Two equal rollers stretch packaging film because one turns 3.5 times slower than the other. This is the gear on the slow roller's shaft.

- Mates with a 22-tooth spur pinion, module 2, 20°, face 18, at 99 mm centres.
- Shaft 20 mm with a 6 x 6 x 28 round-ended key that stands 2.5 out of it.
- Height datum is the top of the bearing below: the pinion's teeth lie from 2 to 20, the key from 4 to 32, and a cover starts at 41. The cover's side walls are 96 from the axis.
- Pinion torque 11 N m, peak 20 N m, at up to 280 rpm.
- It must not creep along the shaft.
- Greased, under a cover.
- Yearly need: 120.

The ratio fixes 22 × 3.5 = 77 teeth, and module 2 then gives exactly 99 mm centres. The tip circle is 158, which fits between the cover's walls.

At peak, the tooth force is 20 / 0.022 = 909 N. Over an 18 mm face that is about 909 / (18 × 2 × 0.43) = 59 N/mm² at the root. C45 carries this without hardening. The blank is turned and the teeth are hobbed, each 0.15 thinner than nominal for backlash.

The shaft torque is 909 × 0.077 = 70 N m, which puts 7 kN on the key. An 18 mm bore would be shorter than the key, so a hub 36 across adds 14 mm. The key then bears over its straight 22 mm at 7000 / (22 × 2.5) = 127 N/mm². The hub's 8 mm wall also takes an M6 set screw against creep. Overall height is 32, which ends 7 below the cover.

The model, in build123d:

```python
"""Stretch gear. A spur gear of 20 degrees with a hub and a keyway; a tooth stands on +x. z = 0 is the underside of the teeth, 2 above the bearing."""

import math
from build123d import *

SHAFT = 20
KEY = 6
KEYWAY_H = 2.8
KEYS = {SHAFT: (KEY, KEYWAY_H), 25: (8, 3.3)}  # by shaft: the key's width, and its keyway's depth in the hub
MODULE, GEAR_TEETH, GEAR_W, GEAR_HUB, BACKLASH = 2, (77, 22), 18, (36, 14), 0.15
DOWN = (Align.CENTER, Align.CENTER, Align.MAX)
X, Y, Z = Vector(1, 0, 0), Vector(0, 1, 0), Vector(0, 0, 1)


def at(x, y, z, way=Z, across=None):
    """A place whose z axis points along way, and whose x axis along across."""
    return Plane((x, y, z), x_dir=across or (Y if abs(way.X) > 0.9 else X), z_dir=way).location


def turned(*corners, mode=Mode.ADD):
    """Revolves a half section about z. Corners are (diameter, z) or (diameter, z, chamfer)."""
    points, outline = [Vector(c[0] / 2, c[1]) for c in corners], []
    for k, (corner, point) in enumerate(zip(corners, points)):
        beside = (points[k - 1], points[(k + 1) % len(points)])
        outline += [point + (other - point).normalized() * corner[2] for other in beside] if len(corner) > 2 else [point]
    with BuildSketch(Plane.XZ) as section:
        with BuildLine():
            Polyline(*outline, close=True)
        make_face()
    revolve(section.sketch, Axis.Z, mode=mode)


def ring(outside, inside, z0, z1, mode=Mode.ADD):
    turned((inside, z0), (outside, z0), (outside, z1), (inside, z1), mode=mode)


def block(x0, x1, y0, y1, z0, z1, mode=Mode.ADD):
    with Locations(((x0 + x1) / 2, (y0 + y1) / 2, (z0 + z1) / 2)):
        Box(abs(x1 - x0), abs(y1 - y0), abs(z1 - z0), mode=mode)


def drill(spots, d, depth):
    with Locations(*spots):
        Cylinder(d / 2, depth, align=DOWN, mode=Mode.SUBTRACT)


def keyed_bore(d, z0, z1):
    """A bore with its keyway on +x."""
    width, depth = KEYS[d]
    ring(d, 0, z0, z1, Mode.SUBTRACT)
    block(0, d / 2 + depth, -width / 2, width / 2, z0, z1, Mode.SUBTRACT)


teeth = GEAR_TEETH[0]

pitch, pressure = MODULE * teeth / 2, math.radians(20)
base, root, tip = pitch * math.cos(pressure), pitch - 1.25 * MODULE, pitch + MODULE

def flank(radius, side):
    angle = math.acos(min(base / radius, 1))
    half = (math.pi * MODULE / 2 - BACKLASH) / (2 * pitch) + math.tan(pressure) - pressure - math.tan(angle) + angle
    return radius * math.cos(half), side * radius * math.sin(half)

radii = [root - 0.5] + [max(base, root) + (tip - max(base, root)) * k / 5 for k in range(6)]
with BuildPart() as gear:
    with BuildSketch():
        Circle(root)
        with PolarLocations(0, teeth):
            Polygon(*[flank(r, -1) for r in radii], *[flank(r, 1) for r in reversed(radii)], align=None)
    extrude(amount=GEAR_W)
    ring(GEAR_HUB[0], 0, GEAR_W, GEAR_W + GEAR_HUB[1])
    keyed_bore(SHAFT, 0, GEAR_W + GEAR_HUB[1])
    drill([at(-GEAR_HUB[0] / 2, 0, GEAR_W + GEAR_HUB[1] / 2, -X)], 6, GEAR_HUB[0] / 2 - 8)

result = gear.part
```
